This part holds a sputter target in vacuum and passes its 500 W to water behind it. It is live at 1,000 V. Make 200 a year.

Distances run forward from its rear face.
- Target stack: 50.8 mm across, from 35.4 to 41.75 mm. Magnetic discs must be levered out.
- Magnets in the water: 40 mm across, front at 32.5 mm, on a 42 mm yoke.
- Rear plug: 42.2 mm spigot, 7.5 mm long, sealed by a 2 mm O-ring on a 39.3 mm groove floor; six M2.5 screws on 47.5 mm.
- Behind: ceramic ring, 53 mm bore, sealed by a 55 x 2 O-ring with vacuum outside.
- Six 5 mm insulating bushes on 66 mm, from 0°.
- Clamp ring: female M78 x 1.5 thread from 0.95 to 10.95 mm.
- Screw cover: 54.1 mm bore, from 9 to 18.5 mm, two M3 screws on 66 mm, at ±90°.
- Pressure difference: 5 bar.

Heat and vacuum point to OFHC copper, turned, then milled and drilled. A 2 mm face separates target and water. Over the 42.3 mm bore it sees 0.75 × 0.5 × (21.15/2)² = 42 MPa, under the roughly 60 MPa at which soft copper yields, and it stays 0.9 mm clear of the magnets.

The seat is 51.2 mm across and 5.8 mm deep, so the stack stands 0.55 mm proud for the clamp ring to press on. A lead-in opens it to 52.2 mm. Two notches, 1 mm deeper than the seat, reach 1.4 mm under the disc for a blade and end outside the water bore.

A 9 mm flange carries the M78 thread, bush holes and cover screws. Its rear groove is 1.5 mm deep, for 25% squeeze. The groove's outer wall is 59 mm across, the O-ring's own outside, because air pushes the seal outward. A cone at the bore's mouth leads the water O-ring in. The waist, turned down to 48 mm, saves about 86 g.

The model, in FreeCAD:

```python
"""Cathode cup.

The front rim lies at z = 0 and z runs rearward: the rear face, from which the brief measures forward, is at z = 41.2.
"""

import math

import FreeCAD as App
import Part
from FreeCAD import Vector

EDGE, LEAD_IN, THREAD_LEAD = 0.4, 1.5, 0.7  # broken edges, cones that O-rings pass, starts of threads in pitches
SEAT_D, SEAT_DEPTH, FACE_T = 51.2, 5.8, 2  # gun seat 50.8, round the whole stack
SEAT_MOUTH, SEAT_LEAD = 52.2, 0.8  # its lead-in
PRY_W, PRY_R, PRY_DEPTH = 8, 28, 6.8  # notches that reach under the lowest disc, to lever it off the magnets
CUP_D, CUP_L, CUP_BORE, WAIST_D, WAIST_Z = 54, 41.2, 42.3, 48, (10, 30)
CUP_THREAD, CUP_PITCH, CUP_FLANGE, CUP_TAP = 78, 1.5, 9, 6  # M78 x 1.5
SCREWS = 6
CATHODE_PCD = 66
PLATE_PCD = 47.5
PLATE_SCREW = 2.5
BUSH_HOLE = 5.2
SEAL_GROOVE_D = 56.4
GROOVE_W = 2.6
GROOVE_DEPTH = 1.5


def disc(d, z0, z1, x=0, y=0):
    return Part.makeCylinder(d / 2, z1 - z0, Vector(x, y, z0))


def cone(d0, d1, z0, z1):
    return Part.makeCone(d0 / 2, d1 / 2, z1 - z0, Vector(0, 0, z0))


def make_ring(outer, inner, z0, z1):
    return disc(outer, z0, z1).cut(disc(inner, z0, z1))


def bevel(part, size, *rims):
    """Chamfers the circular edges given as (diameter, z)."""
    circles = [e for e in part.Edges if isinstance(e.Curve, Part.Circle)]
    edges = [e for e in circles for d, z in rims
             if abs(e.Curve.Radius - d / 2) + (e.Curve.Center - Vector(0, 0, z)).Length < 1e-4]
    return part.makeChamfer(size, edges)


def drill_circle(d, z0, z1, pcd, count, start=0):
    angles = [math.radians(start + i * 360 / count) for i in range(count)]
    return [disc(d, z0, z1, pcd / 2 * math.cos(a), pcd / 2 * math.sin(a)) for a in angles]


cup = disc(CUP_D, 0, CUP_L).fuse(disc(CUP_THREAD, CUP_L - CUP_FLANGE, CUP_L)).removeSplitter()
cup = cup.cut(make_ring(CUP_D, WAIST_D, *WAIST_Z))
cup = cup.cut(disc(SEAT_D, 0, SEAT_DEPTH))
cup = cup.cut(cone(SEAT_MOUTH, SEAT_D, 0, SEAT_LEAD))
cup = cup.cut(disc(CUP_BORE, SEAT_DEPTH + FACE_T, CUP_L))
cup = cup.cut(cone(CUP_BORE, CUP_BORE + 1, CUP_L - LEAD_IN, CUP_L)).removeSplitter()
cup = bevel(cup, THREAD_LEAD * CUP_PITCH, (CUP_THREAD, CUP_L - CUP_FLANGE), (CUP_THREAD, CUP_L))
cup = bevel(cup, EDGE, (CUP_D, 0))

notch = disc(PRY_W, 0, PRY_DEPTH, PRY_R)
cup = cup.cut(notch).cut(notch.rotated(Vector(0, 0, 0), Vector(0, 0, 1), 180))
cup = cup.cut(make_ring(SEAL_GROOVE_D + GROOVE_W, SEAL_GROOVE_D - GROOVE_W, CUP_L - GROOVE_DEPTH, CUP_L))

holes = drill_circle(BUSH_HOLE, CUP_L - CUP_FLANGE, CUP_L, CATHODE_PCD, SCREWS)
holes += drill_circle(3, CUP_L - CUP_FLANGE, CUP_L, CATHODE_PCD, 2, 90)
holes += drill_circle(PLATE_SCREW, CUP_L - CUP_TAP, CUP_L, PLATE_PCD, SCREWS)
for hole in holes:
    cup = cup.cut(hole)

result = cup.removeSplitter()
Part.show(result)
```
